Design the fixed rail that a microscope's tube slides on when the child focuses. Origin on the pinion's axis (along y); x points away from the arm, z up.

The arm's flat face is at x = -5, with M2.5 threads at z = -15.5 and 6.5. The sliding body has a 60 degree dovetail channel, 13.5 mm wide at x = 8.4 and 9.6 mm at x = 5. It spans z = -11 to 21.5 at rest, and travels 18.5 mm down and 1 mm up. A leaf spring in it pushes on the rail's front at x = 9 with 20 N.

The rack is 5 mm wide. Its lugs are 9 mm wide, from x = -0.6 to 2.3, with their underside at z = -8.8 at rest. The guide must stop them at the bottom against 113 N. The pinion is one piece: 7.6 mm journal on one side, 4.6 mm shaft on the other, teeth 7.4 mm across. Knobs begin at y = ±9.2.

Quantity: 50,000 a year.

One ABS moulding does three jobs: rail, pinion bearing and lower stop. It is 43 mm long and 18 mm wide, which keeps it inside the knobs. With the body fully up, 23.5 mm of the dovetail is still engaged.

The front is split by a 5.3 mm slot for the rack, which leaves two rails with the dovetail's flanks outside and flat crests for the spring. Behind them a wider way lets the lugs run. Its floor lies at z = -27.3, exactly 18.5 mm below the lugs at rest, and stops the travel.

The pinion's journal is larger than its teeth, so one wall has a 7.8 mm bearing and the other a 4.8 mm one. The pinion then pushes in from one side after the body is on.

The arm's screws sit in the slot with their heads sunk behind x = -0.6, clear of the lugs. Side slides in the mould form the flanks and bearings.

CAD program (FreeCAD, mm):

```python
"""Guide."""

import FreeCAD as App
import Part
from FreeCAD import Vector
from math import radians, tan

WALL = 2
PLAY = 0.2
DRAFT = 0.6
SCREW_HOLE = 2.9
FOCUS_Z = 101.5
GUIDE_SCREWS = (86, 108)
GUIDE_D, GUIDE_W, GUIDE_Z, RAIL_X, RAIL_W, SLOT_W = 10, 18, (-29.5, 13.5), 9, 13.5, 5.4
FLANK, FLANK_X = 30, 8.4  # 60 degree dovetail: the flanks' lean and their outer end
JOURNAL_D = 7.6
SHAFT_D = 4.6
DOWN, UP, LUG_X, LUG_W, LUG_H = 18.5, 1, (-0.6, 2.3), 9, 4
LUG_Z = -JOURNAL_D / 2 - UP - LUG_H


def slope(length, angle=DRAFT):
    return length * tan(radians(angle))


def flank(x):
    """Half the dovetail's width at x."""
    return RAIL_W / 2 - slope(FLANK_X - x, FLANK)


def polygon(points):
    return Part.makePolygon(points + points[:1])


def guide_room():
    """The way that the rack's lugs run in, down to their stop."""
    (back, front), floor, top = (LUG_X[0] - 0.4, LUG_X[1] + PLAY), LUG_Z - DOWN, GUIDE_Z[1]
    width = LUG_W + 0.6
    sections = []
    for z, grow in ((floor, 0), (top, slope(top - floor))):
        x1, x2, y = back - grow, front + grow, width / 2 + grow
        sections.append(polygon([Vector(x1, -y, z), Vector(x2, -y, z), Vector(x2, y, z), Vector(x1, y, z)]))
    return Part.makeLoft(sections, True, True)


half, (low, top) = GUIDE_D / 2, GUIDE_Z
side = [(-half, GUIDE_W / 2), (half - 0.1, GUIDE_W / 2), (half, flank(half)), (FLANK_X, RAIL_W / 2), (RAIL_X, RAIL_W / 2)]
outline = [(x, -y) for x, y in side] + side[::-1]
body = Part.Face(polygon([Vector(x, y, low) for x, y in outline])).extrude(Vector(0, 0, top - low))

end = RAIL_X + 1
profile = [(-half, low), (-half, low - 2), (end, low - 2), (end, low + slope(end + half))]
foot = Part.Face(polygon([Vector(x, -GUIDE_W, z) for x, z in profile])).extrude(Vector(0, 2 * GUIDE_W, 0))

start, length = LUG_X[0], 2 * RAIL_X
near = (SLOT_W - 0.1) / 2
far = near + slope(length)
profile = [(start, -near), (start + length, -far), (start + length, far), (start, near)]
slot = Part.Face(polygon([Vector(x, y, low - 1) for x, y in profile])).extrude(Vector(0, 0, top - low + 2))

# window for the pinion
w, h, shrink = (LUG_W + 2) / 2, (JOURNAL_D + 0.6) / 2, slope(half, 2)
window = Part.makeWedge(-w, 0, -h, -h + shrink, -w + shrink, w, half, h, h - shrink, w - shrink)
window.rotate(Vector(0, 0, 0), Vector(0, 0, 1), -90)
window.translate(Vector(-half, 0, 0))

journal = Part.makeCylinder((JOURNAL_D + PLAY) / 2, GUIDE_W, Vector(0, 0, 0), Vector(0, 1, 0))
shaft = Part.makeCylinder((SHAFT_D + PLAY) / 2, GUIDE_W, Vector(0, 0, 0), Vector(0, -1, 0))
for tool in (foot, guide_room(), slot, window, journal, shaft):
    body = body.cut(tool)

for z in GUIDE_SCREWS:
    hole = Part.makeCone(
        SCREW_HOLE / 2,
        SCREW_HOLE / 2 - slope(WALL, 1.5),
        WALL,
        Vector(-half, 0, z - FOCUS_Z),
        Vector(1, 0, 0),
    )
    head = Part.makeCylinder(5.2 / 2, 2.5, Vector(WALL - half, 0, z - FOCUS_Z), Vector(1, 0, 0))
    body = body.cut(hole).cut(head)

result = body.removeSplitter()
Part.show(result)
```
